Design the upper half of a folding quadcopter arm, which holds a motor and hides its wires. It ends at a seam plane; heights are from there. At the pivot it turns on a 3.4 mm post, in a fork 7.6 mm across and 2.2 mm high that grips it out to 4.8 mm. The rotor axis is 19.5 mm away. The motor can is 7 mm across and 16 mm long, with its front face 6 mm up and a 2.5 mm nose on it; the propeller's hub starts 8 mm up. Two 0.5 mm leads run from the can's lower end to the pivot and round the post. The lower half, 9.2 mm across at the motor below a 10 mm collar that is 1.2 mm deep and has a gap 6.3 mm wide at its far side, has two keys 0.6 mm high, 11.5 to 13.5 mm from the pivot and out to 1.2 mm each side, and a ledge 2.6 mm wide on its far side, 4.95 mm from the rotor axis, facing down 1.2 mm below the seam. Landings put 10 N upward on the pair at the rotor. 1.2 million a year.

With 1.2 million a year, a screw to join the halves would cost more than shaping a catch. I mould the part in ABS with a loop at its far side: two 1.1 mm legs and a 1.2 mm bar that catches 0.3 mm under the lower half's ledge. Slots free the legs well up into the pod's wall, so they can flex.

The motor goes in from below, up to a lip with a 5.2 mm opening. A land of 6.98 mm, 2.9 mm long, centres the 7 mm can; below it the bore widens to 7.1 mm, so only the last stretch is a press.

The beam is 4.4 mm wide and 2.1 mm deep, with a 1.2 x 0.7 mm channel for the leads. With half the landing load it sees 5 x 14.7 / 2.45 = 30 MPa, against about 45 at yield. A hollow rib runs up the pod's inner side, and a pocket takes the two keys. Both bores and the channel open downward, so one core forms them.

The part in FreeCAD (millimetres):

```python
"""Upper arm."""

import math
import FreeCAD as App
import Part
from FreeCAD import Vector

WALL = 1
DRAFT = 1  # degrees
SLOPE = math.tan(math.radians(DRAFT))
SEAM = 21  # z of the seam plane, where the arm's halves part
GAP = 0.1  # between mouldings that only meet
LEAD_IN = 0.3
ARM = 19.5  # pivot to rotor
CAN_D = 7
CAN_TOP = 27
BEAM_W, BEAM_HALF, BEAM_EDGE = 4.4, 2.1, 0.4
KNUCKLE_D, KNUCKLE_BORE, KNUCKLE_ROOM_D = 7.2, 3.65, 5.4  # the bore, and the room for the leads round it
CHANNEL_W, CHANNEL_HALF, CHANNEL_FLARE = 1.2, 0.7, 4.6  # the leads' way along the beam widens toward the knuckle
KEY_FROM, KEY_TO, KEY_HALF = 11.5, 13.5, 1.2  # two keys beside the channel line the halves up
WINDOW_FRONT = -1.5  # the leads leave the knuckle through a window behind this; before it the halves bear on each other
POD_D, POD_TOP, POD_MOUTH, POD_EDGE = 9.2, 28.2, 5.2, 0.4
POD_TAPER = 0.15  # a side, from the seam to either end
COLLAR_D, COLLAR_UP, COLLAR_DOWN = 10, 0.6, 1.2
CAN_SEAT, CAN_SEAT_L = 6.98, 2.9  # the land under the lip centres the 7 mm can; only the passage in the rib breaks it
DUCT_W, DUCT_R = 3.5, 5.35  # the leads climb inside this rib
LOOP_W, LOOP_D, LOOP_TOP, LOOP_BOTTOM, LOOP_BAR = 6, 11.2, 24.4, 18.5, 1.2  # snap loop that holds the halves together
LOOP_LEG, LOOP_ROOT, LOOP_SLIT = 1.1, 24.1, 0.3  # its legs stand free in two slots behind them, up to LOOP_ROOT
UP = Vector(0, 0, 1)


def polar(r, angle):
    return r * math.cos(math.radians(angle)), r * math.sin(math.radians(angle))


def both_sides(half):
    return [*half, *((-x, *rest) for x, *rest in reversed(half))]


def polygon(points):
    """A flat face with these corners."""
    corners = [Vector(*p) for p in points]
    return Part.Face(Part.makePolygon(corners + corners[:1]))


def tapered(d, z0, z1, at=(0, 0)):
    """A round boss or core pin, d across at z0, that narrows with the draft toward z1."""
    return Part.makeCone(d / 2, d / 2 - SLOPE * (z1 - z0), z1 - z0, Vector(*at, z0))


def rib(x0, x1, y0, y1, z0, z1):
    """A rectangular rib or pocket, full size at z0, that narrows with the draft toward z1."""
    rims = []
    for k, z in ((0, z0), (SLOPE * abs(z1 - z0), z1)):
        corners = [Vector(x0 + k, y0 + k, z), Vector(x1 - k, y0 + k, z), Vector(x1 - k, y1 - k, z), Vector(x0 + k, y1 - k, z)]
        rims.append(Part.makePolygon(corners + corners[:1]))
    return Part.makeLoft(rims, True, True)


def beam(width, depth, start, stop, edge):
    """A length of the beam, from the seam up."""
    outer, top = width / 2 - SLOPE * depth, SEAM + depth
    down_x, down_z = polar(edge, 90 - DRAFT)  # the chamfer's leg along the drafted side
    section = both_sides([(width / 2, SEAM), (outer + down_x, top - down_z), (outer - edge, top)])
    return polygon([(start, y, z) for y, z in section]).extrude(Vector(stop - start, 0, 0))


def pod(z):
    """The pod's barrel from the seam to z, with the rib that holds the leads."""
    barrel = Part.makeCone(POD_D / 2, POD_D / 2 - POD_TAPER, z - SEAM, Vector(ARM, 0, SEAM))
    barrel = barrel.makeFillet(POD_EDGE, [e for e in barrel.Edges if e.CenterOfMass.z > z - 0.01])
    return barrel.fuse(duct(DUCT_W, DUCT_R, LEAD_IN + WALL, z - POD_EDGE - GAP))


def rounded_rectangle(length, width, corner, centre):
    x, y = length / 2 - corner, width / 2 - corner
    centres = [centre + Vector(*p, 0) for p in ((x, y), (-x, y), (-x, -y), (x, -y))]
    edges = []
    for i, here in enumerate(centres):
        angle = 90 * i
        end = Vector(*polar(corner, angle + 90), 0)
        edges.append(Part.makeCircle(corner, here, UP, angle, angle + 90))
        edges.append(Part.makeLine(here + end, centres[(i + 1) % 4] + end))
    return Part.Wire(edges)


def duct(width, reach, corner, z):
    """The rib on the pod's inner side, or the passage in it, from the seam to z."""
    rims = [rounded_rectangle(reach - 2 * k, width - 2 * k, corner, Vector(ARM - reach / 2, 0, height))
            for height, k in ((SEAM, 0), (z, POD_TAPER))]
    return Part.makeLoft(rims, True, True)


def arm_outside():
    collar = tapered(COLLAR_D, SEAM, SEAM + COLLAR_UP, (ARM, 0))
    notch_w = LOOP_W - 2 * WALL
    collar = collar.cut(Part.makeBox(POD_D / 2, notch_w, 2 * COLLAR_DOWN, Vector(ARM + POD_D / 4, -notch_w / 2, SEAM - COLLAR_DOWN)))
    outside = collar.fuse(pod(POD_TOP))
    outside = outside.fuse(tapered(KNUCKLE_D, SEAM, SEAM + BEAM_HALF))
    outside = outside.fuse(beam(BEAM_W, BEAM_HALF, 0, ARM, BEAM_EDGE))
    return outside.removeSplitter()


def arm_inside():
    """Pivot bore, the groove round the post, the channel and the duct: the way of the motor's leads."""
    room = Part.makeCylinder(KNUCKLE_ROOM_D / 2, CHANNEL_HALF, Vector(0, 0, SEAM))
    edge = [polar(KNUCKLE_ROOM_D / 2 - GAP, 60), (CHANNEL_FLARE, CHANNEL_W / 2), (ARM - CAN_D / 4, CHANNEL_W / 2)]
    outline = [(x, -y, SEAM) for x, y in edge] + [(x, y, SEAM) for x, y in reversed(edge)]
    channel = polygon(outline).extrude(Vector(0, 0, CHANNEL_HALF))
    passage = duct(DUCT_W - 1.9 * WALL, DUCT_R - 0.9 * WALL, LEAD_IN, CAN_TOP - GAP * 3)
    window = Part.makeBox(KNUCKLE_D, 2 * KNUCKLE_D, 2 * CHANNEL_HALF, Vector(WINDOW_FRONT - KNUCKLE_D, -KNUCKLE_D, SEAM - CHANNEL_HALF))
    bore = Part.makeCylinder(KNUCKLE_BORE / 2, 3 * BEAM_HALF, Vector(0, 0, SEAM - 1.5 * BEAM_HALF))
    return [room, channel, passage, window, bore]


def snap_loop():
    """Two sloping legs, which spring from high on the pod's wall, and the bar between their ends."""
    inner, knee, root = POD_D / 2 + GAP / 2, SEAM + COLLAR_UP / 2, CAN_D / 2 + GAP
    profile = [(inner, LOOP_BOTTOM + LEAD_IN), (inner + LEAD_IN, LOOP_BOTTOM), (LOOP_D / 2, LOOP_BOTTOM), (LOOP_D / 2, knee),
               (POD_D / 2 - 2 * GAP, LOOP_TOP + 0.5), (root, LOOP_TOP + 0.5), (root, LOOP_ROOT), (inner, knee)]
    # half a turn, round the pod's outer side
    ring = polygon([(ARM, -r, z) for r, z in profile]).revolve(Vector(ARM, 0, 0), UP, 180)

    outline = both_sides([(LOOP_W / 2, LOOP_BOTTOM), (LOOP_W / 2, SEAM), (LOOP_W / 2 - GAP / 2, LOOP_TOP)])
    frame = polygon([(ARM, y, z) for y, z in outline]).extrude(Vector(LOOP_D, 0, 0))
    corners = [e for e in frame.Edges
               if e.CenterOfMass.z < LOOP_BOTTOM + 0.01 and abs(e.CenterOfMass.y) > LOOP_W / 2 - 0.01]
    frame = frame.makeFillet(0.8, corners)
    opening = both_sides([(LOOP_W / 2 - LOOP_LEG, LOOP_BOTTOM + LOOP_BAR), (LOOP_W / 2 - LOOP_LEG + GAP / 2, LOOP_TOP + 1)])
    frame = frame.cut(polygon([(ARM, y, z) for y, z in opening]).extrude(Vector(LOOP_D, 0, 0)))
    return ring.common(frame)


def loop_slots():
    """The two slots in the pod's wall that free the loop's legs."""
    near, far = LOOP_W / 2 - LOOP_LEG - LOOP_SLIT, LOOP_W / 2 + LOOP_SLIT
    return [rib(ARM, ARM + LOOP_D / 2, *sorted((way * near, way * far)), SEAM, LOOP_ROOT) for way in (-1, 1)]


arm = arm_outside()
for tool in loop_slots() + arm_inside():
    arm = arm.cut(tool)
arm = arm.cut(rib(KEY_FROM - GAP / 2, KEY_TO + GAP / 2, -KEY_HALF - GAP / 2, KEY_HALF + GAP / 2, SEAM, SEAM + CHANNEL_HALF))

floor = Vector(ARM, 0, SEAM)
can_room = [
    Part.makeCylinder(CAN_SEAT / 2, CAN_TOP - SEAM, floor),
    Part.makeCone(CAN_D / 2 + GAP / 2, CAN_SEAT / 2, CAN_TOP - CAN_SEAT_L - SEAM, floor),
    Part.makeCone(CAN_D / 2 + 2 * GAP, CAN_SEAT / 2, 1.5 * LEAD_IN, floor),
    Part.makeCylinder(POD_MOUTH / 2, POD_TOP - SEAM, floor),
]
for tool in can_room:
    # half a turn puts the seam edge of the round faces in the leads' passage
    arm = arm.cut(tool.rotated(floor, UP, 180))
arm = arm.removeSplitter()

result = arm.fuse(snap_loop()).removeSplitter()
Part.show(result)
```
